If the peroxide canister in our fogging robot leaks empty, this tray must catch all 5 litres. Heights are from the plate it stands on, positions from its own centre.

The canister, 145 mm wide and 190 mm long, stands at the rear end. Valves and a filter hang over the front, so the tray must reach at least 90 mm beyond the canister. The lowest of them is 118 mm up.

Four posts, 7 mm hexagons 10 mm high, stand at (±88.7, ±142.7) and keep the tray in place. It is lifted over them and drawn out backward, canister and all, through an opening 200 mm wide whose sill is 7.5 mm up. Full, the canister weighs about 5.5 kg.

A sensor outside the left or right wall, 2 mm off at the foot, detects liquid through up to 8 mm. 200 a year.

HDPE stands up to peroxide, and an open box with sloping sides suits vacuum forming. One sheet of about 8 mm, which drawing thins to 3 mm on average, makes a tray without joints that could leak, and no hole is cut in it.

Height comes first. Lifted 11 mm to clear the posts, the tray must pass under parts 118 mm up, so I make it 105 mm high.

The foot is 182 x 290 mm with 20 mm corners, which fit between the posts with up to 1 mm of play. With 3° of draft the rim grows to 193 mm wide, 3.5 mm clear of the opening at each side. Inside, about 522 cm² on average x 10.2 cm gives 5.3 litres. The canister's own immersed wall takes up about 0.15 of that, so all 5 litres fit on a level floor.

The draft also frees the tray from its mould, and the 6 mm radius round the bottom edge keeps the sheet from drawing too thin there. The plain flat wall lets the sensor see liquid through roughly 5 mm of plastic and air.

CAD program (CadQuery, mm):

```python
"""Drip tray. The rear is +y; the origin lies on the plate, 15 mm in front of the tray's centre."""

import cadquery as cq

TANK_ROUND = 20
TRAY, TRAY_Y, TRAY_T, TRAY_DRAFT, TRAY_ROUND = (182, 290, 105), 15, 3, 3, 6  # closed: it holds 5.3 litres, more than the canister


def tray_body(wall=0, high=TRAY[2]):
    outline = (
        cq.Sketch()
        .rect(TRAY[0] - 2 * wall, TRAY[1] - 2 * wall)
        .vertices()
        .fillet(TANK_ROUND - wall)
        .reset()
    )
    return (
        cq.Workplane("XY", origin=(0, TRAY_Y, wall))
        .placeSketch(outline)
        .extrude(high - wall, taper=-TRAY_DRAFT)
        .faces("<Z")
        .edges()
        .fillet(TRAY_ROUND - wall)
    )


tray = tray_body().cut(tray_body(TRAY_T))

result = tray
```
